- Hangs a wire feeder, live at welding voltage, on the earthed bracket of a moving robot elbow, and insulates one from the other.
- Datum: midway between the bracket's two M8 screws, which are 28 mm apart. The feeder's two M8 screws have the same spacing, 65 mm above.
- The bracket lies on one face of this part and reaches 12 mm above the datum. The feeder lies on the other face and begins 54 mm above it.
- Each screw runs in a steel sleeve, 14.08 mm outside and 15 mm long, that must sit tight in this part with both ends flush.
- Two steel plates, 48 mm wide, 22 mm high and 3 mm thick, lie on this part, each centred on a pair of screws: one on the feeder's face under the nuts of the bracket's screws, one on the bracket's face under the heads of the feeder's screws.
- Up to about 1,240 N across each screw at a hard stop (estimate).
- Dust and some spatter. 300 a year.

The steel sleeves take the screws' clamping force, so the plastic only has to hold the four sleeves in place and keep the two sides apart. Acetal does both: it is tough, takes up little water and cuts cleanly.

The sleeves set the thickness at 15 mm. Each then bears on 14 × 15 = 210 mm², and 1,240 N gives 6 MPa, which is low for acetal.

The plate is 56 × 93 mm with 6 mm corners. That leaves 7 mm of plastic outside every hole and 14 mm between the two of a pair. Between the rows there are 51 mm from hole to hole, but the metal on the faces comes closer. On the bracket's face 54 − 12 = 42 mm lie between the bracket and the live steel plate, and on the feeder's face 54 − 11 = 43 mm between the earthed plate and the feeder. Dust still has a long way to bridge.

It is milled from plate. A laser would melt the edges of acetal this thick and could set it alight, and the fumes contain formaldehyde. Plate comes a little over its nominal thickness, so it is planed to 15 mm first; otherwise the plastic would take the clamping force in place of the sleeves. The holes are milled small and reamed to 14 mm, which leaves 0.08 mm for the press fit.

The model, in build123d:

```python
"""Feeder insulator. The brief's datum is at x -60, y 58, and y points up; the feeder lies on the face at z 0, the bracket on the face at z 15."""

import math
from collections import namedtuple
from build123d import *

PEDESTAL_H = 700
ARM_L = 590
ELBOW_RISE = 120
CLEAR = {3: 3.4, 4: 4.5, 5: 5.5, 6: 6.6, 8: 9, 10: 11, 16: 18}
PEDESTAL_TOP_T = 19
PEDESTAL_BOX = (-168, 374, -179, 179)
PEDESTAL_WALL, PEDESTAL_BEND = 6, 8
PEDESTAL_FOOT, PEDESTAL_FOOT_T = (-180, 386, -235, 235), 15
ANCHOR_D, ANCHOR_EDGE = 18, 27
FLOOR_REBATE = (292, 108)
FLOOR_T = 3
FLOOR_PCD = 300
FLOOR_SCREW_SPREAD = 15
NAME_PLATE = (96, 58, 1)
LOAD_PLATES, LOAD_PLATE_T = {"J2": (22, 35), "J3": (18, 38)}, 4  # width and half angle of the hard plates that spread the carrier screws' load on the casting
ELBOW_FAR_Y = 61
TUBE_SPIGOT = 66
BULKHEAD_T = 2
BULKHEAD_PCD = 58
Servo = namedtuple("Servo", "side flange pilot pcd screw shaft shaft_l stator brake encoder key grams")
SERVOS = {1500: Servo(100, 10, 80, 115, 6, 19, 40, 94, 28, 24, 6, 5400), 750: Servo(80, 8, 70, 90, 5, 19, 35, 88, 32, 26, 6, 3100), 650: Servo(80, 8, 70, 90, 5, 14, 35, 70, 26, 22, 5, 2700),
          200: Servo(60, 7, 50, 70, 4, 11, 27, 56, 26, 23, 0, 1300), 100: Servo(38, 6, 30, 45, 3, 8, 27, 42, 20, 16, 0, 550)}
MOTORS = {"J1": 750, "J2": 1500, "J3": 650, "J4": 200, "J5": 100, "J6": 100}
Cycloid = namedtuple("Cycloid", "flange body top seat length carrier pcd count screw carrier_pcd carrier_screw spread clock bore")
CYCLOIDS = {"J1": Cycloid(222, 182, 36, 60, 68, 150, 204, 8, 10, 122, 10, 20, 0, 75), "J2": Cycloid(183, 152, 16, 35, 69.5, 140, 168, 16, 8, 90, 10, 22, 20, 30),
            "J3": Cycloid(133, 113, 17, 35, 62, 94, 123, 16, 5, 72, 8, 24, 90, 25)}
BELTS = {"J4": (40, 60, 87, 54.66), "J5": (20, 24, 116, 140.99)}
J4_MOTOR_X = 131
J4_MOTOR_Z = ELBOW_RISE - BELTS["J4"][3]
J4_BRACKET_T, J4_BRACKET_SCREWS = 4, [(114, 17), (114, 118.5)]
J5_PLATE = (-37, 37, -22, 22, 12)
J5_PLATE_T = 4
J5_PLATE_PITCH = 58
SENSOR_NOSE_PCD = 36
TORCH_LEAN = 15
CLAMP_REACH = 60
CLAMP_SCREWS = [(-35, -13), (-35, 13)]
FEEDER_SIDE = -35
INSULATOR, INSULATOR_T, FEEDER_BRACKET_T, FEEDER_BEND = (-88, -32, 44, 137, 6), 15, 6, 10
INSULATOR_SLEEVE, INSULATOR_PLATE, INSULATOR_PLATE_T = (8.5, 14), (-24, 24, -11, 11, 4), 3
INSULATOR_X, INSULATOR_PITCH, INSULATOR_ROWS = (INSULATOR[0] + INSULATOR[1]) / 2, 28, (58, 123)
FEEDER_FOOT_SCREWS = [(u, y) for u in (-76, -50) for y in (-22, 28)]
FEEDER_LEG_SCREWS, FEEDER_SCREWS = ([(INSULATOR_X + side * INSULATOR_PITCH / 2, z) for side in (-1, 1)] for z in INSULATOR_ROWS)
CUT = Mode.SUBTRACT


def spot(axis, at, u, v):
    """The point at a station of an axis; u and v are the other two coordinates in their order."""
    return Vector({"X": (at, u, v), "Y": (u, at, v), "Z": (u, v, at)}[axis[-1]])


def polar(r, angle, centre=(0, 0)):
    return centre[0] + r * math.cos(math.radians(angle)), centre[1] + r * math.sin(math.radians(angle))


def ring(pcd, count, start=0, centre=(0, 0)):
    return [polar(pcd / 2, start + 360 * k / count, centre) for k in range(count)]


def grid(us, vs):
    return [(u, v) for u in us for v in vs]


def oblong(u0, u1, v0, v1, r=0):
    return [(u0, v0, r), (u1, v0, r), (u1, v1, r), (u0, v1, r)]


def square(side, r=0, centre=(0, 0)):
    return oblong(centre[0] - side / 2, centre[0] + side / 2, centre[1] - side / 2, centre[1] + side / 2, r)


def bends(corners):
    """Each corner with the ways in and out, its turn (left is positive) and its radius."""
    points = [Vector(*c[:2]) for c in corners]
    for k, p in enumerate(points):
        a, b = (p - points[k - 1]).normalized(), (points[(k + 1) % len(points)] - p).normalized()
        yield p, a, b, math.atan2(a.cross(b).Z, a.dot(b)), corners[k][2] if len(corners[k]) > 2 else 0


def inset(corners, by):
    """The outline that runs parallel inside this one."""
    hand = math.copysign(1, sum(bend[3] for bend in bends(corners)))
    moved = []
    for p, a, b, turn, r in bends(corners):
        q = p + Vector(0, 0, hand).cross((a + b).normalized()) * (by / math.cos(turn / 2))
        moved.append((q.X, q.Y, r and max(r - by * math.copysign(1, turn * hand), 0.3)))
    return moved


def arcs(corners):
    """Start, middle and end of each corner's arc."""
    for p, a, b, turn, r in bends(corners):
        reach = r * math.tan(abs(turn) / 2)
        yield p - a * reach, p + (b - a).normalized() * (r / math.cos(turn / 2) - r) if r else p, p + b * reach


def outline(corners, place):
    rounds, edges = [[place(p.X, p.Y) for p in arc] for arc in arcs(corners)], []
    for (start, middle, end), following in zip(rounds, rounds[1:] + rounds[:1]):
        if (end - start).length > 1e-6:
            edges.append(Edge.make_three_point_arc(start, middle, end))
        if (following[0] - end).length > 1e-6:
            edges.append(Edge.make_line(end, following[0]))
    return Wire(edges)


def sketch(axis, at, corners):
    return Face(outline(corners, lambda u, v: spot(axis, at, u, v)))


def drilled(places, d, depth):
    with Locations(*places):
        Cylinder(d / 2, depth, align=(Align.CENTER, Align.CENTER, Align.MAX), mode=CUT)


def sector(middle, width, half, r):
    """A stretch of a ring about the origin, to both sides of +u."""
    inner, outer, slope = middle - width / 2, middle + width / 2, math.radians(half)
    crown = [(radius / math.cos(slope), 0, radius - (r + 0.5) / math.tan(slope)) for radius in (inner, outer)]
    return [(*polar(inner, -half), r), (*polar(outer, -half), r), crown[1], (*polar(outer, half), r), (*polar(inner, half), r), crown[0]]


def slot(centre, length, width):
    """A slot that runs along v."""
    return oblong(centre[0] - width / 2, centre[0] + width / 2, centre[1] - length / 2, centre[1] + length / 2, width / 2)


def turn_by(corners, angle, centre=(0, 0)):
    return [(*polar(math.hypot(u, v), angle + math.degrees(math.atan2(v, u)), centre), *r) for u, v, *r in corners]


Panel = namedtuple("Panel", "corners holes cuts", defaults=((), ()))
Flap = namedtuple("Flap", "at heading width angle panel")
Sheet = namedtuple("Sheet", "thickness panel flaps radius", defaults=((), 0))


def flap_place(sheet, flap):
    """The underside of a flap, where its bend ends."""
    reach = sheet.radius + sheet.thickness
    return Pos(*flap.at, reach) * Rot(0, 0, flap.heading) * Rot(0, -flap.angle, 0) * Pos(0, 0, -reach)


def holes(d, points):
    return [(*p, d) for p in points]


def corners_of(pitch, centre=(0, 0)):
    return [c[:2] for c in square(pitch, 0, centre)]


def motor_ring(joint, centre=(0, 0)):
    return ring(SERVOS[MOTORS[joint]].pcd, 4, 45, centre)


PLATE_SCREWS, LID_SCREWS = grid((-74, 74), (14, 67)), grid((-74, 74), (86, 120))
SOCKETS = {"motor": (-36, 43, 50), "signal": (46, 54, 30), "feeder": (16, 30, 16), "gas": (11, 64, 12)}  # y, z, barrel
MOTOR_FLANGE_PITCH = 49.2
SOCKET_SCREWS = corners_of(MOTOR_FLANGE_PITCH, SOCKETS["motor"][:2])
EARTH_AT = (54, 23)
FLOOR_SCREWS = [p for side in (-1, 1) for p in ring(FLOOR_PCD, 4, 45 + side * FLOOR_SCREW_SPREAD)]
BOARD_Z = 97
BOARD_HOLES = grid((-53, 53), (-14, 14))
HUBS = {"J2": (0, 0), "J3": (0, ARM_L)}
BULKHEAD_SCREWS = ring(BULKHEAD_PCD, 2)
BRACKET_HOLES, STRIP_HOLES = grid((-14,), (-12, 12)), [(0, 0), (11, 0)]
NAME_PLATE_HOLES = grid((6 - NAME_PLATE[0] / 2, NAME_PLATE[0] / 2 - 6), (6 - NAME_PLATE[1] / 2, NAME_PLATE[1] / 2 - 6))


def load_plate(joint):
    unit = CYCLOIDS[joint]
    screws = [polar(unit.carrier_pcd / 2, turn) for turn in (-unit.spread, 0, unit.spread)]
    return Sheet(LOAD_PLATE_T, Panel(sector(unit.carrier_pcd / 2, *LOAD_PLATES[joint], 5), holes(CLEAR[unit.carrier_screw], screws)))


WALL_H = PEDESTAL_H - PEDESTAL_TOP_T - PEDESTAL_FOOT_T
WALL_LONG, WALL_SHORT = (PEDESTAL_BOX[1] - PEDESTAL_BOX[0] - PEDESTAL_BEND - PEDESTAL_WALL, PEDESTAL_BOX[3] - PEDESTAL_BOX[2] - PEDESTAL_BEND - 2 * PEDESTAL_WALL)
J4_FOLD = ELBOW_FAR_Y - J4_BRACKET_T
J4_FOOT_SLOTS = [(J4_MOTOR_X - J4_BRACKET_T - x, J4_MOTOR_Z - z) for x, z in J4_BRACKET_SCREWS]
FEEDER_FOLD = FEEDER_SIDE - INSULATOR_T + FEEDER_BEND
SHEETS = {
    "pedestal wall": Sheet(PEDESTAL_WALL, Panel(oblong(0, WALL_LONG, -WALL_H / 2, WALL_H / 2)), [Flap((WALL_LONG, 0), 0, WALL_H, 90, Panel(oblong(0, WALL_SHORT, -WALL_H / 2, WALL_H / 2)))], PEDESTAL_BEND),
    "pedestal foot": Sheet(PEDESTAL_FOOT_T, Panel(oblong(*PEDESTAL_FOOT, 10), holes(ANCHOR_D, [c[:2] for c in inset(oblong(*PEDESTAL_FOOT), ANCHOR_EDGE)]), [inset(oblong(*PEDESTAL_BOX, 70), 40)])),
    "base floor": Sheet(FLOOR_T, Panel(inset(square(*FLOOR_REBATE), 0.5), holes(CLEAR[4], FLOOR_SCREWS))),
    "connector plate": Sheet(3, Panel(oblong(-81, 81, 5, 76, 3), holes(CLEAR[5], PLATE_SCREWS) + [(y, z, d + 0.5) for y, z, d in SOCKETS.values()] + holes(5, [EARTH_AT]) + holes(4, SOCKET_SCREWS))),
    "battery lid": Sheet(3, Panel(oblong(-81, 81, 76.5, 129, 3), holes(CLEAR[5], LID_SCREWS) + holes(CLEAR[3], [(u, BOARD_Z + v) for u, v in BOARD_HOLES]))),
    "name plate": Sheet(NAME_PLATE[2], Panel(oblong(-NAME_PLATE[0] / 2, NAME_PLATE[0] / 2, -NAME_PLATE[1] / 2, NAME_PLATE[1] / 2, 3), holes(CLEAR[3], NAME_PLATE_HOLES))),
    "harness bracket": Sheet(2, Panel([(-22, -20, 4), (0, -20), (0, 20), (-22, 20, 4)], holes(CLEAR[5], BRACKET_HOLES)),
                             [Flap((0, 0), 0, 40, 90, Panel([(0, -20), (60, -20, 4), (60, 20, 4), (0, 20)], (), [oblong(42, 54, v - 3, v + 3, 1) for v in (-10, 10)]))], 2),
    "tie strip": Sheet(2, Panel([(-7, -8, 3), (150, -8), (150, -12, 2), (156, -12, 2), (156, 12, 2), (150, 12, 2), (150, 8), (-7, 8, 3)], holes(CLEAR[4], STRIP_HOLES))),
    **{f"{joint} load plate": load_plate(joint) for joint in HUBS},
    "J4 motor bracket": Sheet(J4_BRACKET_T, Panel([(-33, 33, 4), (-33, -36), (33, -36), (33, -33, 2), (J4_FOLD, -33), (J4_FOLD, 33)], holes(4, motor_ring("J4")) + [(0, 0, SERVOS[200].pilot + 0.3)]),
                              [Flap((J4_FOLD, 0), 0, 66, 90, Panel([(0, -33), (5, -33, 2), (5, -59.5, 3), (25, -59.5, 3), (25, 55, 3), (5, 55, 3), (5, 33, 2), (0, 33)], (), [slot(p, 6.5, CLEAR[4]) for p in J4_FOOT_SLOTS])),
                               Flap((0, -36), -90, 12, 90, Panel([(0, -6), (46, -6), (46, -10, 2), (58, -10, 2), (58, 10, 2), (46, 10, 2), (46, 6), (0, 6)]))], J4_BRACKET_T),
    "J5 motor plate": Sheet(J5_PLATE_T, Panel(oblong(*J5_PLATE), holes(3, motor_ring("J5")) + [(0, 0, SERVOS[100].pilot + 0.3)], [turn_by(slot((0, side * J5_PLATE_PITCH / 2), 7, CLEAR[4]), 90) for side in (-1, 1)])),
    "fork bulkhead": Sheet(BULKHEAD_T, Panel(square(TUBE_SPIGOT - 0.6, TUBE_SPIGOT / 2 - 0.3), [(0, 0, 16.3)] + holes(CLEAR[3], BULKHEAD_SCREWS))),
    "feeder bracket": Sheet(FEEDER_BRACKET_T, Panel([(-90, FEEDER_FOLD), (-36, FEEDER_FOLD), (-36, 42, 5), (-90, 42, 5)], holes(CLEAR[6], FEEDER_FOOT_SCREWS)),
                            [Flap((-63, FEEDER_FOLD), -90, 54, 90, Panel([(0, -27), (54, -27, 6), (54, 27, 6), (0, 27)], holes(CLEAR[8], [(w - FEEDER_BRACKET_T - FEEDER_BEND, u + 63) for u, w in FEEDER_LEG_SCREWS])))],
                            FEEDER_BEND),
    "feeder insulator": Sheet(INSULATOR_T, Panel(oblong(*INSULATOR), holes(INSULATOR_SLEEVE[1], FEEDER_LEG_SCREWS + FEEDER_SCREWS))),
    "insulator plate": Sheet(INSULATOR_PLATE_T, Panel(oblong(*INSULATOR_PLATE), holes(CLEAR[8], ring(INSULATOR_PITCH, 2)))),
    "torch bracket": Sheet(5, Panel([(-27, -27, 26), (36, -27), (36, 27), (-27, 27, 26)], holes(CLEAR[5], ring(SENSOR_NOSE_PCD, 4, 45)) + holes(4, ring(SENSOR_NOSE_PCD, 2))),
                           [Flap((36, 0), 0, 54, TORCH_LEAN, Panel([(0, -27), (35, -27, 4), (35, 27, 4), (0, 27)], holes(CLEAR[6], [(CLAMP_REACH + u, v) for u, v in CLAMP_SCREWS])))], 5),
}
sheet = SHEETS["feeder insulator"]

with BuildPart() as part:
    for place, panel in [(Location(), sheet.panel)] + [(flap_place(sheet, flap), flap.panel) for flap in sheet.flaps]:
        up = Plane(place).z_dir
        extrude(place * sketch("Z", 0, panel.corners), sheet.thickness, dir=up)
        for cut in panel.cuts:
            extrude(place * sketch("Z", 0, cut), sheet.thickness, dir=up, mode=CUT)
        for u, v, d in panel.holes:
            drilled([place * Pos(u, v, sheet.thickness)], d, sheet.thickness)
    for flap in sheet.flaps:
        hinge = Pos(*flap.at) * Rot(0, 0, flap.heading)
        revolve(hinge * sketch("X", 0, oblong(-flap.width / 2, flap.width / 2, 0, sheet.thickness)), Axis((0, 0, sheet.radius + sheet.thickness), (0, -1, 0)).located(hinge), flap.angle)

result = part.part
```
